When a door hinge bracket is hung on a van, something must hold it in place until its bolts are in. Two of these parts do that, at 100,000 a year.

What it meets, in order:
- a 4 mm steel web with a 5 mm hole; behind the web there is 5 mm of flat round the hole's centre;
- a 1.5 mm plastic pad with an 8.6 mm hole, which must lie flat against the door;
- the door's 2 mm plate with a 7 mm hole and 12 mm of free depth behind it.

It must find the door's hole by feel and carry 400 N sideways on its own while the bolts are loose. It is never removed. It sees road salt.

A 6.5 mm shank leaves 0.5 mm of play in the door's hole. It stands 8.5 mm beyond the pad, so it passes through the plate and holds the bracket up. A 1 mm radius on the tip helps it in.

The peg is cold-headed from C10C, soft enough to rivet. Its 5 mm tail goes through the web and is formed into a head 7.5 mm across and 1.5 mm high, which stays on the flat. Against that head works a rim 8 mm across, a broader shoulder on the web than the shank alone would give. The rim is 1.2 mm high and lies inside the pad's hole, 0.3 mm below its face, so the pad still meets the door.

With 400 N at the middle of the door plate, 2.5 mm from the web, the tail sees 1 N m, or about 81 MPa.

The model, in FreeCAD:

```python
"""Peg."""

import FreeCAD as App
import Part
from FreeCAD import Vector

SHEET = 4
PAD_T = 1.5
PEG_D, PEG_L, PEG_TIP = 6.5, 8.5, 1
PEG_RIM_D, PEG_RIM_H = 8, 1.2
PEG_TAIL_D, PEG_HEAD_D, PEG_HEAD_H = 5, 7.5, 1.5  # riveted inside the web

end = -SHEET - PEG_HEAD_H
tip = PAD_T + PEG_L


def edges_at(shape, z):
    return [e for e in shape.Edges if abs(e.CenterOfMass.z - z) < 1e-4]


# Riveted head and tail
head = Part.makeCylinder(PEG_HEAD_D / 2, PEG_HEAD_H, Vector(0, 0, end))
head = head.makeFillet(0.8, edges_at(head, end))
tail = head.fuse(Part.makeCylinder(PEG_TAIL_D / 2, SHEET, Vector(0, 0, -SHEET)))

# From the shoulder on the web to the tip; the rim lies sunk in the pad
rim = Part.makeCylinder(PEG_RIM_D / 2, PEG_RIM_H)
shank = Part.makeCylinder(PEG_D / 2, tip - PEG_RIM_H, Vector(0, 0, PEG_RIM_H))
peg = rim.fuse(shank)
peg = peg.makeFillet(PEG_TIP, edges_at(peg, tip))
peg = peg.makeFillet(0.3, edges_at(peg, PEG_RIM_H))

result = tail.fuse(peg).removeSplitter()
Part.show(result)
```
